A robot arm stands on a welded steel column. This part closes the column and carries the arm's base. Up to 500 are needed a year.

Datum: centre of the upper face, x forward, y left.
- Below: a hollow column, 600 mm in x and 620 mm in y outside, welded on.
- Above: the arm's base, 580 × 586 mm, on 6.35 mm levelling pads.
- Eight M20 screws at (±185, ±258) and (±255, ±188). They reach 27 mm below the upper face.
- Two 16 mm locating pins at (262, ±110), pressed in 16 mm deep.
- The pads need one flat plane after all welding.
- Worst load, once, when the arm hits an end stop: 38 kN m overturning and 37 kN m twisting.
- Water that comes down the arm's hollow middle must drain into the column.

The column and the screws set the plan; the thread sets the thickness. Mild steel S235 welds to the column. At 31.4 mm finished it gives each M20 screw its full 27 mm of thread, 1.3 diameters. All eight screws stand 317 mm from the middle, and the arm can tip straight toward any of them. The overturning load then adds 38,000 × 0.317 / 0.40 = 30 kN to that screw, which is small beside an M20's preload.

The outline is 620 × 640 mm, 10 mm beyond the column on every side, which leaves a ledge for the weld. It is thermally cut from 35 mm plate.

Welding pulls the plate out of flat, so the upper face keeps 3.6 mm of stock, and is milled and ground afterwards. A rolled plate of this size can be a millimetre or more out of flat even before it is welded. Plate of 31.75 mm would leave only 0.35 mm to take off, and low spots under the pads. The eight threads and two reamed 16 mm pin holes follow on the ground face, so the heat can't move them. A 20 mm hole in the middle lets water through.

The part in build123d (millimetres):

```python
"""Top plate."""

import math
from collections import namedtuple
from functools import cache
from build123d import *

WAY = {"+X": (1, 0, 0), "-X": (-1, 0, 0), "+Y": (0, 1, 0), "-Y": (0, -1, 0), "+Z": (0, 0, 1), "-Z": (0, 0, -1)}
Seat = namedtuple("Seat", "way floor d depth cored boss fit ramp", defaults=(0, 0, False, False))  # a round face or bore; a fit has a lead-in, or a ramp where an O-ring enters
Pad = namedtuple("Pad", "way corners depth")  # a face that reaches PAD_REACH beyond its corners
Channel = namedtuple("Channel", "way start end width depth under", defaults=(False,))  # a straight slot, open at both ends, by the middle of its floor; under: the foot of a T-slot
Holes = namedtuple("Holes", "way mouths d depth thread head reamed pitch", defaults=(0, None, False, None))  # head: counterbore, d and depth
Sheet = namedtuple("Sheet", "way level t outline windows flanges radius", defaults=((), (), 0))  # flanges fold toward way


def level(points, axis, value):
    """The same points, moved onto another plane."""
    return [tuple(value if a == axis else c for a, c in zip("XYZ", p)) for p in points]


def fourfold(u, v):
    return [(u, v), (-u, v), (-u, -v), (u, -v)]


def oblong(u0, u1, v0, v1, corner=0):
    return [(u0, v0, corner), (u1, v0, corner), (u1, v1, corner), (u0, v1, corner)]


PITCH = {3: 0.5, 4: 0.7, 5: 0.8, 6: 1, 8: 1.25, 10: 1.5, 12: 1.75, 16: 2, 20: 2.5, 24: 3}
LEAD_IN = 0.5
PAD_REACH = 25
RAMP, RAMP_ANGLE = 2.5, 20  # its mouth is 0.7 wider than the O-ring that it squeezes in
TOP_T = 31.4
TOP_STOCK = 35  # milled and ground to TOP_T after welding
BASE_FOOT = 44
BASE_SCREWS = [(x, y, BASE_FOOT) for x, y in fourfold(185, 258) + fourfold(255, 188)]
BASE_DOWELS = [(262, y, 0) for y in (-110, 110)]
TOP_PLATE = Sheet("-Z", TOP_STOCK - TOP_T, TOP_STOCK, oblong(-310, 310, -320, 320, 6))
TOP_PLATE_CUTS = [Pad("+Z", [(x, y, 0) for x, y in fourfold(300, 310)], TOP_STOCK - TOP_T),
                  Holes("+Z", level(BASE_SCREWS, "Z", 0), 20, TOP_T, TOP_T), Holes("+Z", BASE_DOWELS, 16, 16, reamed=True),
                  Holes("+Z", [(0, 0, 0)], 20, TOP_T)]  # drains what comes down the cable tube


def toward(way, at=(0, 0, 0), turn=0):
    """A place whose z points that way."""
    return Location(Plane(at, (0, 1, 0) if "X" in way else (1, 0, 0), WAY[way])) * Rot(0, 0, turn)


def side(way, offset=0):
    """The sketch plane that looks that way; on upright ones z is up."""
    across = {"+X": "+Y", "-X": "-Y", "+Y": "-X"}.get(way, "+X")
    return Plane(tuple(abs(w) * offset for w in WAY[way]), WAY[across], WAY[way])


def closed(runs):
    """A face from runs of points (one: a corner, three: an arc), joined by lines."""
    edges = []
    for run, after in zip(runs, runs[1:] + runs[:1]):
        if len(run) == 3:
            edges.append(Edge.make_three_point_arc(*run))
        if (run[-1] - after[0]).length > 1e-6:
            edges.append(Edge.make_line(run[-1], after[0]))
    return Face(Wire(edges))


def outline(corners):
    """A polygon; a third number rounds that corner."""
    runs = []
    for before, corner, after in zip(corners[-1:] + corners[:-1], corners, corners[1:] + corners[:1]):
        p, radius = Vector(corner[:2]), corner[2] if len(corner) > 2 else 0
        if not radius:
            runs.append([p])
            continue
        a, b = (Vector(before[:2]) - p).normalized(), (Vector(after[:2]) - p).normalized()
        half = math.acos(a.dot(b)) / 2
        runs.append([p + a * radius / math.tan(half), p + (a + b).normalized() * (radius / math.sin(half) - radius), p + b * radius / math.tan(half)])
    return closed(runs)


def spin(profile, place=Location(), mode=Mode.ADD):
    """Revolves corners (radius, z) about the z of a place."""
    return revolve(place * (Plane.XZ * outline(profile)), Axis(place), mode=mode)


def hole_profile(holes):
    """Half the section of a hole, down from its mouth."""
    r, (head, sunk) = holes.d / 2, holes.head or (0, 0)
    corners = [(0, 0), (head / 2, 0), (head / 2, -sunk), (r, -sunk)] if head else [(0, 0), (r, 0)]
    if 0 < holes.thread < holes.depth:
        core = tap_drill(holes) / 2
        return corners + [(r, -holes.thread), (core, -holes.thread), (core, -holes.depth), (0, -holes.depth)]
    return corners + [(r, -holes.depth), (0, -holes.depth)]


def tap_drill(holes):
    return round(holes.d - (holes.pitch or PITCH[holes.d]) + 0.01, 1)


def seat_profile(seat):
    r, top, edge = seat.d / 2, seat.depth, LEAD_IN * seat.fit
    if seat.boss:
        boss = seat.boss / 2
        return [(boss, 0), (r, 0), (r, top), (boss - edge, top)] + [(boss, top - edge)] * seat.fit
    if seat.ramp:
        return [(0, 0), (r, 0), (r, top - RAMP), (r + RAMP * math.tan(math.radians(RAMP_ANGLE)), top), (0, top)]
    return [(0, 0), (r, 0)] + [(r, top - edge)] * seat.fit + [(r + edge, top), (0, top)]


def machine(cuts):
    """Takes faces, seats, slots and holes off the piece in hand."""
    for cut in cuts:
        if isinstance(cut, Seat):
            spin(seat_profile(cut), toward(cut.way, cut.floor), Mode.SUBTRACT)
        elif isinstance(cut, Pad):
            extrude(Face(Wire.make_polygon(cut.corners).offset_2d(PAD_REACH)), cut.depth + 0.5, WAY[cut.way], mode=Mode.SUBTRACT)
        elif isinstance(cut, Channel):
            run = Vector(cut.end) - Vector(cut.start)
            extrude(Plane(cut.start, run, WAY[cut.way]) * outline(oblong(0, run.length, -cut.width / 2, cut.width / 2)), cut.depth, WAY[cut.way], mode=Mode.SUBTRACT)
        else:
            drill = spin(hole_profile(cut), mode=Mode.PRIVATE)
            with Locations(*[toward(cut.way, mouth) for mouth in cut.mouths]):
                add(drill, mode=Mode.SUBTRACT)


def blank(corners, windows):
    return Face(outline(corners).outer_wire(), [outline(w).outer_wire() for w in windows])


def fold(sheet):
    """A sheet's base with its square bends and flanges."""
    plane = side(sheet.way, sheet.level)
    extrude(plane * blank(sheet.outline, sheet.windows), sheet.t, plane.z_dir)
    for flange in sheet.flanges:
        a, b, up = plane.from_local_coords(flange.start), plane.from_local_coords(flange.end), plane.z_dir
        along = (b - a).normalized()
        out, hinge = along.cross(up), a + up * (sheet.t + sheet.radius)
        revolve(Face(Wire.make_polygon([a, b, b + up * sheet.t, a + up * sheet.t])), Axis(hinge, -along), 90)
        extrude(Plane(hinge + out * sheet.radius, along, out) * blank(flange.outline, flange.windows), sheet.t, out)


def from_sheet(sheet, cuts=()):
    with BuildPart() as piece:
        fold(sheet)
        machine(cuts)
    return piece.part


@cache
def make_top_plate():
    return from_sheet(TOP_PLATE, TOP_PLATE_CUTS)


result = make_top_plate()
```
